This plate is the front half of a mobile robot's chassis floor. It joins castors, side walls and drive pivots. Datum: x forward from the drive axle, y from the middle, z from the ground.

- Underside at z = 100.
- Two castors below: 60 mm square plates at (200, ±178), M6 screws on a 46 mm square. Each pushes up with as much as 610 N, when the robot's arm reaches out over that corner, and its wheel trails 20 mm.
- Side walls above, outer faces at y = ±154, ending at x = 180: M6 at x = 80 and 160, y = ±132.
- Pivot blocks below: M6 at x = 95 and 145, y = ±144.5.
- Bumper guide above, with its own nuts: M5 from below at x = 96 and 265, y = ±70.
- Laser scanner below: M5 at (270, ±36), 4 mm lead at (260, 0).
- Swing arms move at |y| = 157 to 176, up to x = 150; tyres lie outside them. The wheel motors between them reach x = 45 at the plate's height.
- The bumper leaves room to x = 330 in the middle and x = 300 at y = ±150.
- 100 a year.

Everything bolts to one flat level, so a flat plate does the job: 8 mm 6061-T6, laser-cut, then drilled, tapped and powder coated.

The thickness serves the threads. M6 gets 7 to 8 mm of engagement, so sixteen M6 and two M5 holes are tapped straight through and need no nuts. The guide brings its own nuts, so its four holes are 5.5 mm clearance. The scanner's lead passes a 16 mm hole.

Strength follows easily. A castor's 610 N acts about 80 mm from the nearest wall screw. Even a strip only 100 mm wide sees 6 × 48,800 / (100 × 8²) = 46 MPa.

The outline follows the neighbours. The plate starts at x = 55, clear of the motors. Up to x = 160 it stops at y = ±154, 3 mm short of the swing arms. Ahead of them it widens to ±212, which covers the castor plates with 4 mm to spare. It then tapers to ±115 at x = 310, inside the bumper.

CAD program (FreeCAD, mm):

```python
"""Front floor."""

import FreeCAD as App
import Part
from FreeCAD import Vector
from math import sin, tan

FLOOR_Z = 100
CHASSIS_PLATE = 8
CHASSIS_END = 310
WALL_Y = 154
FLANGE_Y = 132
WALL_SCREW_X = (80, 160)
PIVOT = (120, 68)
PIVOT_BOSS = 16
CASTER_AT = (200, 178)
CASTER_SCREW = 23
GUIDE_X = (72, 287)
LASER_LEAD_X = 260
CLEARANCE = {2: 2.4, 2.5: 2.9, 3: 3.4, 4: 4.5, 5: 5.5, 6: 6.6, 8: 9, 10: 11}


def grid(xs, ys):
    return [(x, y) for x in xs for y in ys]


def both(size):
    return (-size, size)


def mirrored(points):
    """Half an outline, closed by its image in the x axis."""
    return [*points, *((x, -y, r) for x, y, r in reversed(points))]


def corners(points):
    """Each corner of a closed outline, with its size and the directions to its two neighbours."""
    for before, (x, y, size), after in zip([points[-1], *points], points, [*points[1:], points[0]]):
        corner = Vector(x, y, 0)
        back = (Vector(before[0], before[1], 0) - corner).normalize()
        on = (Vector(after[0], after[1], 0) - corner).normalize()
        yield corner, size, back, on


def outline(points):
    """A face through corners (x, y, radius)."""
    runs = []
    for corner, r, back, on in corners(points):
        half = back.getAngle(on) / 2
        middle = (back + on).normalize()
        runs.append((corner + back * (r / tan(half)), corner + middle * (r / sin(half) - r), corner + on * (r / tan(half))))
    edges = []
    for run, following in zip(runs, [*runs[1:], runs[0]]):
        edges.append(Part.Arc(*run).toShape())
        edges.append(Part.LineSegment(run[-1], following[0]).toShape())
    return Part.Face(Part.Wire(edges))


def prism(points, z0, z1):
    """Extrudes an outline from z0 to z1."""
    face = outline(points)
    face.translate(Vector(0, 0, z0))
    return face.extrude(Vector(0, 0, z1 - z0))


def drill(part, spots, d):
    """Cuts through holes in the plate; threads are plain, at their major diameter."""
    cutters = [Part.makeCylinder(d / 2, CHASSIS_PLATE + 2, Vector(x, y, FLOOR_Z - 1)) for x, y in spots]
    return part.cut(cutters)


BELLY_HOLES = [(270, y) for y in both(36)]
GUIDE_SCREWS = grid((GUIDE_X[0] + 24, GUIDE_X[1] - 22), both(70))
PIVOT_BLOCK = 19
PIVOT_SCREWS = [(PIVOT[0] + x, y) for x, y in grid(both(PIVOT_BOSS + 9), both(WALL_Y - PIVOT_BLOCK / 2))]
CHASSIS_NOSE = (CHASSIS_END, 115, 15)

spots = grid(WALL_SCREW_X, both(FLANGE_Y))
spots += [(CASTER_AT[0] + x, y + dy) for x, dy in grid(both(CASTER_SCREW), both(CASTER_SCREW)) for y in both(CASTER_AT[1])]

result = prism(mirrored([(55, WALL_Y, 4), (160, WALL_Y, 6), (166, 212, 8), (240, 212, 15), CHASSIS_NOSE]), FLOOR_Z, FLOOR_Z + CHASSIS_PLATE)
result = drill(result, spots + PIVOT_SCREWS, 6)
result = drill(result, BELLY_HOLES, 5)
result = drill(result, GUIDE_SCREWS, CLEARANCE[5])
result = drill(result, [(LASER_LEAD_X, 0)], 16)

Part.show(result)
```
